Push rod that raises four wafer pins by 18 mm inside a vacuum chamber. Heights are from the underside of the cathode base, with the pins just touching the wafer, 0.5 mm above their lower stop.

- Top: a pin carrier rests at +11.5 mm. It must be free to shift sideways until its pins have found their holes, and is then clamped from above.
- The shaft passes a 12 mm hole in the base.
- A bellows' end plate, 3 mm thick with an 8.5 mm bore, has its underside at -21 mm. The joint must be vacuum tight.
- Two plain bushes, running bore 9.5 mm, reach from -68 to -88 mm.
- Bottom: a plastic coupling begins at -123 mm, with an M8 thread 14.5 mm deep.
- Air inside the bellows, vacuum outside. The air must pass the bushes as the bellows breathes.
- An air cylinder pushes with up to 185 N; the atmosphere adds about 33 N upward.
- Runs dry, without grease.
- 200 a year.

The shaft links an air cylinder to pins in vacuum, so it has to slide dry, weld tight to the bellows and let the bellows breathe. It is turned from 316L, which welds cleanly, and is 146.5 mm long.

- **Running diameter:** 9.45 mm, for 0.05 mm of play in the bushes.
- **Neck:** 8.46 mm above -21 mm. The bellows' end plate drops over it onto the shoulder, which sets its height for welding.
- **Breathing flat:** 0.375 mm deep, from -62 to -112 mm. It reaches more than 5 mm beyond both ends of the bushes throughout the 18 mm stroke, so air always has a way past.
- **Top:** a flat end with an M4 thread 9 mm deep. The carrier can slide on it until the screw is tightened.
- **Bottom:** an M8 stud 12 mm long for the coupling. Even at its 6.25 mm relief, 185 N gives only 185 / 30.7 = 6 MPa.

CAD program (OpenSCAD, mm):

```openscad
// Lift shaft.

$fn = 96;

SPIDER_THREAD = 9;
BUSH_BORE = 9.5;
LIFT_NECK_D = 8.5;
COLLAR_T = 3;
VENT_FLAT = 4.35;
VENT_FLAT_Z = [-112, -62];
LIFT = 18;
PIN_SINK = 0.5;
CAVITY_Z = 11;
COUPLING_Z = -128;
PITCH = 1.25;  // M8
RELIEF = 2;
SPIDER_Z = CAVITY_Z + PIN_SINK;
eps = 0.01;

function neck(thread) = thread / 2 - 0.7 * PITCH;

// The profile of a threaded end from its tip up to its shoulder: chamfer, thread and relief.
function stud(thread, root, tip) = [
    [neck(thread), tip],
    [thread / 2, tip + thread / 2 - neck(thread)],
    [thread / 2, root - RELIEF],
    [neck(thread), root - RELIEF],
    [neck(thread), root]
];

// The flat lets the bellows breathe past the bushes.
module lift_shaft() {
    r = (BUSH_BORE - 0.05) / 2;
    top = LIFT_NECK_D / 2 - 0.02;
    low = COUPLING_Z + 5;
    seat = -LIFT - COLLAR_T;

    difference() {
        rotate_extrude()
            polygon(concat(
                [[0, low - 12]],
                stud(8, low, low - 12),
                [[r, low], [r, seat], [top, seat], [top, SPIDER_Z], [0, SPIDER_Z]]
            ));

        // M4 for the spider
        translate([0, 0, SPIDER_Z - SPIDER_THREAD])
            cylinder(d = 4, h = SPIDER_THREAD + eps);

        translate([VENT_FLAT, -BUSH_BORE / 2, VENT_FLAT_Z[0]])
            cube([r - VENT_FLAT + eps, BUSH_BORE, VENT_FLAT_Z[1] - VENT_FLAT_Z[0]]);
    }
}

lift_shaft();
```
